Two safety laser scanners stand on the deck of our robot cart, and each needs a holder. The scanner's body is 101 mm square and 44 mm high, with 4 mm rounded edges; its round window starts right above the body and looks over 275°, so nothing may stand in front of it. It weighs 0.67 kg. On two opposite sides it has a pair of M5 threads, 9 mm deep, 44 mm apart and 20.2 mm above its base. Its plug is on a third side.

The deck is 15 mm steel, with four M4 threads on a 50 mm square under the scanner's middle. Service staff must be able to take the scanner out while the holder stays put, with a cabinet close above. The aim must survive knocks. We need 1,000 a year.

Since the scanner has threads in two opposite sides, a U-shaped channel holds it: floor on the deck, a cheek on each side, both ends open. The scanner slides out along it and its plug stays free.

The channel is 4 mm S235, laser cut and bent twice. The inside is 101.5 mm wide, with a tolerance of +0.3/0, and the 4 mm inner bend radius matches the body's edges. An inside of 101 mm would leave the scanner no play, and some 0.08 mm of powder coat on each cheek would make the channel 0.16 mm too tight for it to slide. The extra 0.5 mm leaves at least 0.3 mm after coating, and the side screws draw the cheeks up to the body. The cheeks end 44 mm above the deck, 4 mm below the window. Each has two 5.5 mm holes, 24.2 mm up. An M5 x 12 through 4 mm of cheek engages 8 mm, short of the thread's bottom.

The four deck screws are countersunk. Raised heads would stand in the scanner's way as it slides. A 9 mm M4 head needs a cone 2.2 mm deep, which 4 mm sheet takes with metal to spare. The length is 93 mm, a little shorter than the body. Powder coat protects it.

CAD program (FreeCAD, mm):

```python
"""Scanner bracket."""

import math
import FreeCAD as App
import Part
from FreeCAD import Vector

CLEAR = {2.5: 2.9, 3: 3.4, 4: 4.5, 5: 5.5, 6: 6.6, 8: 9, 10: 11}
SUNK_HEAD = 2.24  # ISO 10642, in diameters
BRACKET_T = 4
BRACKET_LEN = 93
SCANNER_W = 101
SCANNER_PLAY = 0.5  # +0.3/0, for the powder coat and to let the scanner slide
SCANNER_H = 44
SCANNER_SCREWS = 44


def square_of(width, height=None):
    return [(x * width / 2, y * (height or width) / 2) for x, y in ((-1, -1), (1, -1), (1, 1), (-1, 1))]


BRACKET_SCREW, BRACKET_SCREWS = (4, 12), square_of(50)


def channel(width, height, t):
    inner, outer = width / 2, width / 2 + t
    bend_y, bend_z = inner - t, 2 * t

    def line(y1, z1, y2, z2):
        return Part.LineSegment(Vector(0, y1, z1), Vector(0, y2, z2)).toShape()

    def bend(side, r):
        k = r * math.sqrt(0.5)
        return Part.Arc(
            Vector(0, side * (bend_y + r), bend_z),
            Vector(0, side * (bend_y + k), bend_z - k),
            Vector(0, side * bend_y, bend_z - r),
        ).toShape()

    return Part.Face(Part.Wire([
        line(-outer, height, -outer, bend_z),
        bend(-1, 2 * t),
        line(-bend_y, 0, bend_y, 0),
        bend(1, 2 * t),
        line(outer, bend_z, outer, height),
        line(outer, height, inner, height),
        line(inner, height, inner, bend_z),
        bend(1, t),
        line(bend_y, t, -bend_y, t),
        bend(-1, t),
        line(-inner, bend_z, -inner, height),
        line(-inner, height, -outer, height),
    ]))


def make_scanner_bracket(drop=0):
    """Its screws are sunk, so that the scanner slides out along it."""
    t, d = BRACKET_T, BRACKET_SCREW[0]
    profile = channel(SCANNER_W + SCANNER_PLAY, SCANNER_H + drop, t)
    bracket = profile.translated(Vector(-BRACKET_LEN / 2, 0, 0)).extrude(Vector(BRACKET_LEN, 0, 0))
    holes = [
        Part.makeCylinder(CLEAR[5] / 2, 2 * SCANNER_W, Vector(x, -SCANNER_W, z), Vector(0, 1, 0))
        for x, z in scanner_screws(drop)
    ]
    r, head_r = CLEAR[d] / 2, SUNK_HEAD * d / 2
    sink = head_r - r  # 90 degree head
    for x, y in BRACKET_SCREWS:
        holes.append(Part.makeCylinder(r, t, Vector(x, y, 0)))
        holes.append(Part.makeCone(r, head_r, sink, Vector(x, y, t - sink)))
    for hole in holes:
        bracket = bracket.cut(hole)
    return bracket.removeSplitter()


def scanner_screws(drop=0):
    return [(side * SCANNER_SCREWS / 2, 0.55 * SCANNER_H + drop) for side in (-1, 1)]


result = make_scanner_bracket()
Part.show(result)
```
